A sack gripper's head hangs from a swivel drive by this plate. From the swivel axis: the drive's output is 80 mm across, with a 29.6 mm spigot 6 mm long and six M8 threads on a 56 mm circle. The drive's fixed housing, 108 mm across, ends 6 mm above the plate's top face. Two upright cheeks, 140 mm wide and 15.88 mm thick, meet the underside with their middles 122 mm either side, each with M8 threads at ±25 mm. Two lugs for air cylinders hang below, with M6 threads at (−41, −59), (−41, −31), (41, 31) and (41, 59). Each cylinder pushes or pulls with up to 1,870 N. Head and sack weigh about 1 kN, doubled in a hard stop. 40 a year, and light weight matters.

The cylinders bend this plate more than the sack does. Each force returns through a cheek 81 mm further out: 1,870 × 0.081 = 151 N m. A hard stop adds about 82 N m. In 12.7 mm plate, with 110 mm of width left beside the holes, the two together give about 80 MPa. 6061-T6 takes that easily at a third of steel's weight.

The outline is 274 × 140 mm, with a 30 mm hole for the spigot. It is as wide as the cheeks and runs 7 mm past their outer faces, which leaves 15 mm from the middle of each cheek screw to the edge. It is laser-cut, then drilled on the mill.

The lug screws sit partly under the drive's housing, which stays still while the plate turns. An M6 head is 6 mm high and the gap is 6 mm, so the heads go into counterbores that leave 6.2 mm of plate and end up just below the surface.

CAD program (FreeCAD, mm):

```python
"""Head plate."""

import FreeCAD as App
import Part
from FreeCAD import Vector
from math import cos, radians, sin

SIDES = (1, -1)
CLEAR = {6: 6.6, 8: 9}
PLATE_T = 12.7
SWIVEL_OUT_BOLTS = (6, 56)  # count, circle
CHEEK_X, CHEEK_HALF, CHEEK_SCREW_Y = 122, 70, 25
CRANK_X = 41
CYLINDER_PIVOT = (-56, -385)


def polar(radius, angle):
    return radius * cos(radians(angle)), radius * sin(radians(angle))


def ring(z, bolts):
    """The places of a bolt circle, half a pitch off the x axis."""
    count, circle = bolts
    return [Vector(*polar(circle / 2, 360 * (k + 0.5) / count), z) for k in range(count)]


def grid(z, xs, ys):
    return [Vector(x, y, z) for x in xs for y in ys]


def pair(half, middle=0):
    return middle - half, middle + half


def spotted(places, d, height):
    """Spot faces or counterbores whose floors lie at the places."""
    return [Part.makeCylinder(d / 2, height + 1, at) for at in places]


def drilled(places, d, depth):
    return [Part.makeCylinder(d / 2, depth + 0.5, at - Vector(0, 0, depth)) for at in places]


def panel(width, depth, thickness, radius=3, windows=()):
    """A rectangular plate on z = 0, with round windows (x, y, diameter)."""
    plate = Part.makeBox(width, depth, thickness, Vector(-width / 2, -depth / 2, 0))
    upright = [e for e in plate.Edges if e.BoundBox.ZLength > thickness / 2]
    plate = plate.makeFillet(radius, upright)
    for x, y, d in windows:
        plate = plate.cut(Part.makeCylinder(d / 2, thickness + 2, Vector(x, y, -1)))
    return plate


CHEEK_SCREWS = grid(PLATE_T, pair(CHEEK_X), pair(CHEEK_SCREW_Y))
LUG_GRIP, LUG_HOLES = 6.2, pair(14, 11)
LUG_SCREWS = [Vector(-side * CRANK_X, side * (CYLINDER_PIVOT[0] + y), LUG_GRIP) for side in SIDES for y in LUG_HOLES]

blank = panel(2 * CHEEK_X + 30, 2 * CHEEK_HALF, PLATE_T, 6, [(0, 0, 30)])
cuts = drilled(ring(PLATE_T, SWIVEL_OUT_BOLTS) + CHEEK_SCREWS, CLEAR[8], 14)
cuts += spotted(LUG_SCREWS, 15, PLATE_T - LUG_GRIP)
cuts += drilled(LUG_SCREWS, CLEAR[6], 8)

result = blank
for waste in cuts:
    result = result.cut(waste)
result = result.removeSplitter()
Part.show(result)
```
